In a camera gimbal's geared joint, one plate must centre the fixed gear ring, the motor and the near rotor bearing on one axis. Taking the gear ring's back face as datum, z toward the motor: the ring is 70 mm across with six M3 threads on a 62 mm circle, and the flexing cup inside it, 50.8 mm across, ends at z 0. The joint's housing has its end face at z 0 too, with a 92 mm bore and six M3 threads on a 102 mm circle. A motor cup, 108 mm across with an 89 mm bore, starts at z 2, the motor itself at z 3.5, and a 20 x 27 x 4 mm bearing lies from z 1.5 to 5.5. The gear's hub, 23 mm across, turns inside the plate from z 0 to the bearing. Peak torque is 45 N m; the yearly need is 36.

Four fits about one axis call for turning, with the gear recess, housing pilot, motor register and bearing seat all cut true to each other. 6061-T6 is enough and keeps the joint light.

The outer flange is 108 mm across and 2 mm thick, clamped between housing and motor cup. On the gear side a rim 2.5 mm long fits the housing's bore outside and the gear ring inside, at 70.02 mm. On the motor side a 1 mm step, 88.96 mm across, centres the cup. The web ends at z 3, half a millimetre short of the motor. In the middle a small boss holds the bearing, with a 1 mm shoulder behind it.

A recess 0.5 mm deep keeps the flexing cup from rubbing. Six countersunk M3 screws hold the gear ring: 45 / (0.031 × 6) = 242 N each, or 48 MPa if friction gave nothing. Their heads lie flush, since the motor turns just behind.

The part in CadQuery (millimetres):

```python
"""Spline plate. The gear ring's back face, z 0 in the brief, lies at z 14 here."""

import cadquery as cq

SNUG = 0.01
FLEX_CUP = 50.8
SPLINE_D = 70
SPLINE_CIRCLE = 62
GEAR_END = 14
ROTOR_BEARING, ROTOR_BEARING_Z = (20, 27, 4), (15.5, 34.5)   # 6704
MOTOR = dict(stator=(89, 69, 17.5, 29.5), rotor=(68, 58, 17.5, 29.5))   # outside, inside, from, to
DRIVE_D, DRIVE_PILOT, DRIVE_CIRCLE, PILOT_Z, CUP_Z = 108, 92, 102, 11.5, 16
CLEARANCE = 3.4   # M3
FLAT = 6.72   # M3 countersunk head, across
CHAMFER = 0.3

pilot, back, seat, z = DRIVE_PILOT / 2 - 0.02, MOTOR["stator"][0] / 2 - 0.02, (ROTOR_BEARING[1] - SNUG) / 2, ROTOR_BEARING_Z[0]
spline, free, end = SPLINE_D / 2 + 0.01, FLEX_CUP / 2 + 0.6, z + ROTOR_BEARING[2]

# (radius, z) corners, revolved about z
profile = [
    (spline, PILOT_Z + CHAMFER),
    (spline + CHAMFER, PILOT_Z),
    (pilot - CHAMFER, PILOT_Z),
    (pilot, PILOT_Z + CHAMFER),
    (pilot, GEAR_END),
    (DRIVE_D / 2, GEAR_END),
    (DRIVE_D / 2, CUP_Z),
    (back, CUP_Z),
    (back, CUP_Z + 1 - CHAMFER),
    (back - CHAMFER, CUP_Z + 1),
    (seat + 3, CUP_Z + 1),
    (seat + 3, end),
    (seat + CHAMFER, end),
    (seat, end - CHAMFER),
    (seat, z),
    (seat - 1.2, z),
    (seat - 1.2, GEAR_END + 0.5),
    (free, GEAR_END + 0.5),
    (free, GEAR_END),
    (spline, GEAR_END),
]
plate = cq.Workplane("XZ").polyline(profile).close().revolve(360, (0, 0, 0), (0, 1, 0))

# spline screws, countersunk
plate = (
    plate.copyWorkplane(cq.Workplane("XY", origin=(0, 0, CUP_Z + 1)))
    .polarArray(SPLINE_CIRCLE / 2, 0, 360, 6)
    .cskHole(CLEARANCE, FLAT, 90)
)

# drive screws
result = (
    plate.copyWorkplane(cq.Workplane("XY", origin=(0, 0, CUP_Z)))
    .polarArray(DRIVE_CIRCLE / 2, 30, 360, 6)
    .hole(CLEARANCE)
)
```
